Your part joins a gripper's finger plate to its sliding carriage. Datum: x = 0 at the finger plate's inner face, with the carriage towards negative x; z = 0 at the carriage's underside; y = 0 in the middle.

- Carriage: 144 wide, from x = -105 to -27, with M6 threads at x = -38 and -94, y = +-53.
- Finger plate: 6.35 thick and 235 wide, with holes for M8 at y = +-30 and +-90, z = -15.5. The carton pushes it outwards with 370 N at z = -239.
- A bracket plate stands against one end face, at y = 120 on some holders and at y = -120 on others. It has 6.6 holes at x = -17, z = -7 and -23, and a 6 mm dowel at x = -6, z = -15. A bar on it can take 1300 N towards positive x, 135 mm out from that face.

The carton's top comes up to z = -50. Quantity: 100 a year.

Two loads count: the grip's long lever and the sideways pull on the bracket. One piece milled from 6061 plate takes both without a joint.

A tongue, 14 thick and 144 wide, lies under the carriage. The grip's 88 N m on screws 56 apart is about 0.8 kN for each of two M6, whose heads are sunk from below. A 72 x 66 window lightens the tongue.

The finger plate bolts to a bar 240 long, 30 high and 14 thick, tapped M8. That is too thin for the bracket's screws at x = -17, so the ends are thickened to 23. There 1300 N x 135 / 17 gives 10.3 kN, or 5.2 kN a screw, in M6 threads 16.5 deep. A slip hole takes the bracket's dowel.

Both ends are drilled alike, so one piece serves every jaw. Its underside at z = -30 stays 20 above the carton.

CAD program (CadQuery, mm):

```python
"""Comb holder."""

import cadquery as cq

BOTH = (-1, 1)
PITCH = {2.5: 0.45, 3: 0.5, 4: 0.7, 5: 0.8, 6: 1, 8: 1.25, 10: 1.5}
CLEAR = {2.5: 2.9, 3: 3.4, 4: 4.5, 5: 5.5, 6: 6.6, 8: 9, 10: 11}
HEAD_SEAT = {4: (8, 4.5), 5: (9.5, 5.5), 6: (11, 6.5), 10: (17.5, 10.5)}
DOWEL_D, DOWEL_L, DOWEL_PRESS, DOWEL_ROOM = 6, 16, 0.03, 1.5  # a dowel is tight in one piece and slips into the other
DOWEL_SLIP = DOWEL_D + DOWEL_PRESS
TRACK = 53  # profile rail and long block of size 15
COMB_X = 299
BAR_L = 240
BAR_H = 29
COMB_SCREWS = (-90, -30, 30, 90)
JAW_X = 233
JAW_L = 78
JAW_W = 144
HOLDER_T, HOLDER_H, TONGUE_T, TONGUE_WINDOW = 14, 30, 14, (72, 66)
TONGUE_L = COMB_X - JAW_X + JAW_L / 2
TONGUE_SCREWS = [(JAW_X - COMB_X + a * 28, b * TRACK) for a in BOTH for b in BOTH]  # from the comb
COMB_DROP = 1  # top of the comb below the top of its holder
REST_BACK = 23
REST_SCREWS, REST_DOWEL, REST_TAP = [(-17, -7), (-17, -23)], (-6, -15), 16.5


def blind(plane, points, d, depth):
    """A drilled hole with its point."""
    drill = (
        cq.Workplane("XZ")
        .polyline([(0, 0), (d / 2, 0), (d / 2, -depth), (0, -depth - 0.3 * d)])
        .close()
        .revolve(360, (0, 0, 0), (0, 1, 0))
        .val()
    )
    return plane.pushPoints(points).eachpoint(lambda loc: drill.moved(loc), True)


def plate(half, thickness):
    """A symmetric plate below z = 0 through corners (x, y) or (x, y, radius)."""
    corners = half + [(x, -y, *r) for x, y, *r in reversed(half)]
    body = cq.Workplane("XY").polyline([c[:2] for c in corners]).close().extrude(-thickness)
    for x, y, *radius in corners:
        if radius:
            corner = cq.selectors.NearestToPointSelector((x, y, -thickness / 2))
            body = body.edges(corner).fillet(radius[0])
    return body


end = BAR_L / 2
tongue = plate(
    [(0, end), (-REST_BACK, end), (-REST_BACK, JAW_W / 2, 12), (-TONGUE_L, JAW_W / 2, 3)],
    TONGUE_T,
)
# thick ends for the rest plate
thick_ends = plate(
    [(-1, end), (-REST_BACK, end), (-REST_BACK, end - 22, 3), (-HOLDER_T, end - 32, 10)],
    HOLDER_H,
)
# The bar that a comb is clamped to: its face is X = 0, its top z = 0.
bar = cq.Workplane("XY").box(HOLDER_T, BAR_L, HOLDER_H).translate((-HOLDER_T / 2, 0, -HOLDER_H / 2))
holder = tongue.union(thick_ends).union(bar)

holes, depth = [(y, -COMB_DROP - BAR_H / 2) for y in COMB_SCREWS], HOLDER_T + 3
holder = (
    holder.copyWorkplane(cq.Workplane("YZ"))
    .pushPoints(holes)
    .hole(8, depth)  # M8
    .cut(blind(cq.Workplane("YZ"), holes, 6.8, depth + 2 * PITCH[8]))
)

underside = cq.Plane(origin=(0, 0, -TONGUE_T), xDir=(1, 0, 0), normal=(0, 0, -1))
holder = (
    holder.copyWorkplane(cq.Workplane(underside))
    .pushPoints(TONGUE_SCREWS)
    .cboreHole(CLEAR[6], *HEAD_SEAT[6], depth=TONGUE_T)
)

window = (
    cq.Workplane("XY")
    .center(-REST_BACK - TONGUE_WINDOW[0] / 2, 0)
    .rect(*TONGUE_WINDOW)
    .extrude(-TONGUE_T)
    .edges("|Z")
    .fillet(8)
)
holder = holder.cut(window)

rest_holes = (
    cq.Workplane("XZ", origin=(0, -end, 0))
    .pushPoints(REST_SCREWS)
    .circle(6 / 2)
    .extrude(-REST_TAP)
    .pushPoints(REST_SCREWS)
    .circle((6 - PITCH[6]) / 2)
    .extrude(-REST_TAP - 2 * PITCH[6])
    .union(blind(cq.Workplane("XZ", origin=(0, -end, 0)), [REST_DOWEL], DOWEL_SLIP, DOWEL_L / 2 + DOWEL_ROOM))
)
result = holder.cut(rest_holes).cut(rest_holes.mirror("XZ"))
```
